Two plates of a hand tool are squeezed together, and each needs a grip on its outer edge. One design should serve both, so 6,000 a year.

Datum is the plate's edge, level with the fixing hole. The plate is 3 mm aluminium. Its edge is straight for 35 mm each way, and an M3 threaded hole lies 3.5 mm in from it. At full squeeze the other plate's edge comes to 10.8 mm inside the datum, in a plane that the grip may overlap, so the grip must stop short of it.

Normal force is 11 N. A hard squeeze reaches 100 N, pressing the grip onto the edge, and the screw should not carry it. Fingers must not slide off along the plate. Hands may be wet or oily.

The squeeze goes straight into the plate. A groove straddles the edge, and two raised pads on its floor, each 3 mm long, bear on it. At 100 N that is about 6 MPa. The M3 screw, in a 3.6 mm hole, only keeps the grip on.

At 6,000 a year a mould pays, and ABS suits it. The grip is a crescent 69 mm long and 10 mm thick. Its hollow faces the hand, and the horns at each end stop the fingers from sliding. It reaches 7 mm inward, which leaves 3.8 mm to the other plate. It is the same end for end, so one shape fits both plates.

The sides have 1 degree of draft from a parting line at mid-thickness, and a slide forms the 3.3 mm groove. Between and beyond the pads the groove's floor is cut deeper, to keep the wall even.

The model, in CadQuery:

```python
"""Grip."""

from math import radians, tan
import cadquery as cq

PLATE = 3
GRIP_T = 10
GRIP_DRAFT = 1
GRIP_EDGE_R = 0.5
GRIP_IN, GRIP_OUT, GRIP_FLAT = 7, 4.5, 20
HORN_AT, HORN_R = cq.Vector(7.5, 32.5), 2.2
GRIP_SCREW_IN = 3.5
GRIP_SINK_D = 5.9
GRIP_HOLE_D = 3.6
SLIT_W = PLATE + 0.3
SLIT_DRAFT = 0.5
SLIT_FLOOR = [(1.5, 12), (0, 13), (0, 16), (1.5, 17), (3, 24), (5.2, 33)]  # an even wall with two pads on the plate's edge


def slit(reach):
    """The grip's groove for the plate, open toward -x as far as reach."""
    floor = [(x, -y) for x, y in reversed(SLIT_FLOOR)] + SLIT_FLOOR
    half = floor[-1][1]
    end = half + reach * tan(radians(GRIP_DRAFT))
    groove = cq.Workplane("XY").polyline(floor + [(-reach, end), (-reach, -end)]).close().extrude(GRIP_T, both=True)
    wedge = (
        cq.Workplane("XZ")
        .polyline([(x, side * (SLIT_W / 2 - x * tan(radians(SLIT_DRAFT)))) for x, side in ((reach, -1), (reach, 1), (-reach, 1), (-reach, -1))])
        .close()
        .extrude(2 * half, both=True)
    )
    return groove.intersect(wedge)


def flank(x, y, side):
    """Where an arc that leaves (x, y) along y meets the horn's round; side -1 is the grip's back, 1 its hollow."""
    dx, dy = HORN_AT.x - x, HORN_AT.y - y
    centre = cq.Vector(x + (dx**2 + dy**2 - HORN_R**2) / (2 * (dx + side * HORN_R)), y)
    end = HORN_AT + (centre - HORN_AT).normalized() * (side * HORN_R)
    return end.x, end.y


back, hollow = flank(-GRIP_IN, 0, -1), flank(GRIP_OUT, GRIP_FLAT / 2, 1)

grip = (
    cq.Workplane("XY")
    .moveTo(GRIP_OUT, -GRIP_FLAT / 2)
    .lineTo(GRIP_OUT, GRIP_FLAT / 2)
    .tangentArcPoint(hollow, relative=False)
    .tangentArcPoint(back, relative=False)
    .threePointArc((-GRIP_IN, 0), (back[0], -back[1]))
    .tangentArcPoint((hollow[0], -hollow[1]), relative=False)
    .tangentArcPoint((GRIP_OUT, -GRIP_FLAT / 2), relative=False)
    .close()
    .extrude(GRIP_T / 2, taper=GRIP_DRAFT)
    .faces(">Z")
    .edges()
    .fillet(GRIP_EDGE_R)
    .mirror("XY", union=True)
    .cut(slit(2 * GRIP_IN))
    .faces(">Z")
    .workplane(origin=(-GRIP_SCREW_IN, 0, GRIP_T / 2))
    .cskHole(GRIP_HOLE_D, GRIP_SINK_D, 90)
)

result = grip
```
